Holds a cable conduit clear of the outer side of a robot's swinging arm. The datum lies on the face of a mounting boss on the arm, midway across it and 1 mm below its centre, with z up the arm, x across it, and distances measured outward from the boss's face.

- Boss: flat, 108 mm wide, from z = -12 to 14. It takes M6 screws up to 19 mm deep. The arm's surface beside it lies 3 mm lower or more.
- Conduit: 30 mm across, parallel to z, its axis 46 mm out and at x = -2. It is to be held at z = -92.
- Clamp, bought: base 74 x 22 mm, two M4 screws 60 mm apart across the conduit, conduit axis 22 mm above the seat.
- The conduit pulls with up to 100 N as the arm moves.
- Stay within the arm's width of 200 mm.
- 800 a year, for indoor factory use.

The clamp's seat has to stand 46 - 22 = 24 mm off the boss, and 92 mm below it. A sheet with a step does this in one piece: flat on the boss, out by 20 mm through two 45° bends, then flat again. With its own 4 mm of thickness, the outer face lies at 24 mm.

It is mild steel, laser-cut, bent and powder-coated. The plate is 172 mm wide, inside the arm's 200. A 100 N pull outward acts 92 mm below the screws. Even if only the 61.4 mm of sheet between their holes bears it, that bends it to 9,200 / 164 = 56 MPa, a quarter of the steel's yield of 235 MPa.

Two M6 screws, 68 mm apart, hold it to the boss. The clamp's M4 screws thread into the sheet itself. Their ends lie flush with its back, where the step leaves more than 20 mm of free space, so they never touch the casting.

The model, in build123d:

```python
"""Lower cable plate. The origin is the datum on the boss's face; outward is -y."""

import math
from collections import namedtuple
from functools import cache
from build123d import *

Holes = namedtuple("Holes", "face level points kind size depth through sunk", defaults=(False, 0))


def polar(radius, angle):
    return radius * math.cos(math.radians(angle)), radius * math.sin(math.radians(angle))


def ring(radius, angles, start=0, at=(0, 0)):
    """Points on a circle: a count of even steps, or the angles themselves."""
    angles = [360 * k / angles for k in range(angles)] if isinstance(angles, int) else angles
    return [(at[0] + u, at[1] + v) for u, v in (polar(radius, start + a) for a in angles)]


def grid(us, vs):
    return [(u, v) for u in us for v in vs]


COVER_SHEET = 4
PITCH = {3: 0.5, 4: 0.7, 5: 0.8, 6: 1, 8: 1.25, 10: 1.5, 12: 1.75, 14: 2}
CLEARANCE = {3: 3.4, 4: 4.5, 5: 5.5, 6: 6.6, 8: 9, 10: 11, 12: 13.5, 14: 15.5, 20: 22}
HEAD = {3: 5.5, 4: 7, 5: 8.5, 6: 10, 8: 13, 10: 16, 12: 18, 14: 21}  # ISO 4762
GREASE_WAY = 8.5
PLUG_SINK = (13, 18)
CLAMP_SPAN = 30
CABLE_PLATES = [(-259, 286, 138), (-276, 554, 70), (-276, 668, 50)]
SHIELD_THICK = COVER_SHEET
SHIELD_HALF = 86
SHIELD_TAB = 14
SHIELD_STEP = 20
SHIELD_BOLTS = grid((-34, 34), (0,))
SHIELD_CLAMPS = [((-2, -92), 0), ((-2, -88), -14), None]


def plane(axis, level=0):
    """Sketch plane square to an axis: u, v are y, z across x; x, z across y; x, y across z."""
    return {"x": Plane.YZ.offset(level), "y": Plane.XZ.offset(-level), "z": Plane.XY.offset(level)}[axis[-1]]


def way(face):
    return Vector(*[float(a == face[-1]) for a in "xyz"]) * (-1 if face[0] == "-" else 1)


def seat(face, level=0, at=(0, 0), turn=0):
    """A place on a face: z looks out of it, x lies at the angle turn from u toward v."""
    on = plane(face, level)
    return Plane(on.from_local_coords(at), plane(face).from_local_coords(polar(1, turn)), way(face)).location


def outline(points):
    """A face from corners (u, v) or (u, v, radius)."""
    stops = []
    for before, corner, after in zip(points[-1:] + points[:-1], points, points[1:] + points[:1]):
        here, radius = Vector(corner[:2]), corner[2] if len(corner) > 2 else 0
        a, b = (Vector(before[:2]) - here).normalized(), (Vector(after[:2]) - here).normalized()
        half = math.radians(a.get_angle(b)) / 2
        reach = radius / math.tan(half)
        stops.append([here + a * reach, here + (a + b).normalized() * (radius / math.sin(half) - radius), here + b * reach] if radius else [here])
    edges = []
    for stop, following in zip(stops, stops[1:] + stops[:1]):
        if len(stop) > 1:
            edges.append(Edge.make_three_point_arc(*stop))
        if (stop[-1] - following[0]).length > 1e-6:
            edges.append(Edge.make_line(stop[-1], following[0]))
    return Face(Wire(edges))


def prism(axis, points, start, end, mode=Mode.ADD, draft=0, turn=0):
    face = plane(axis, start) * outline(points).rotate(Axis.Z, turn)
    heading = way(axis) * math.copysign(1, end - start)
    return extrude(face if face.normal_at().dot(heading) > 0 else -face, abs(end - start), taper=draft, mode=mode)


def hole_size(row):
    return CLEARANCE[row.size] if row.kind == "clear" else row.size


def pilot(row):
    """Diameter and full depth of the drill that opens a hole."""
    if row.kind == "tap":
        return round(row.size - PITCH[row.size] + 0.01, 1), row.depth + 2 * PITCH[row.size]
    return row.size - 0.2 if row.kind == "ream" else hole_size(row), row.depth


def drill(*rows):
    for row in rows:
        radius, (core, deep) = hole_size(row) / 2, pilot(row)
        mouth = [(HEAD[row.size] / 2 + 0.5, 0), (HEAD[row.size] / 2 + 0.5, -row.sunk), (radius, -row.sunk)] if row.sunk else [(radius, 0)]
        step = [(core / 2, -row.depth), (core / 2, -deep)] if deep > row.depth else []
        point_angle = 118 if row.size in (GREASE_WAY, PLUG_SINK[0]) else 140
        tip = [(0, -row.depth)] if row.through or row.kind == "ream" else [*step, (0, -deep - core / 2 / math.tan(math.radians(point_angle / 2)))]
        tool = Solid.revolve(Plane.XZ * outline([(0, 0), *mouth, (radius, -row.depth), *tip]), 360, Axis.Z)
        with Locations(*[seat(row.face, row.level, p) for p in row.points]):
            add(tool, mode=Mode.SUBTRACT)


def folded(line, thick, radius):
    """The edge view of a bent sheet that lies to the left of a line of corners."""
    ways = [(Vector(b) - Vector(a)).normalized() for a, b in zip(line, line[1:])]
    near, far = [], []
    for point, a, b in zip(line, ways[:1] + ways, ways + ways[-1:]):
        across, left = Vector(-(a + b).Y, (a + b).X) * (thick / (1 + a.dot(b))), a.cross(b).Z
        radii = (radius + thick, radius) if left > 0 else (radius, radius + thick) if left < 0 else (0, 0)
        near.append((*point, radii[0]))
        far.append((point[0] + across.X, point[1] + across.Y, radii[1]))
    return near + far[::-1]


def clamp_taps(face, level, clamp, thick):
    return Holes(face, level, ring(CLAMP_SPAN, 2, clamp[1], clamp[0]), "tap", 4, thick, True)


SHIELD_FACE = -SHIELD_STEP - SHIELD_THICK


def shield_line(k):
    knee = -SHIELD_TAB - SHIELD_STEP
    return [(-SHIELD_STEP, knee - CABLE_PLATES[k][2]), (-SHIELD_STEP, knee), (0, -SHIELD_TAB), (0, SHIELD_TAB)]


@cache
def cable_plate(k):
    with BuildPart() as plate:
        prism("x", folded(shield_line(k), SHIELD_THICK, SHIELD_THICK), -SHIELD_HALF, SHIELD_HALF)
        drill(Holes("-y", -SHIELD_THICK, SHIELD_BOLTS, "clear", 6, SHIELD_THICK, True))
        if SHIELD_CLAMPS[k]:
            drill(clamp_taps("-y", SHIELD_FACE, SHIELD_CLAMPS[k], SHIELD_THICK))
    return plate.part


result = cable_plate(0)
```
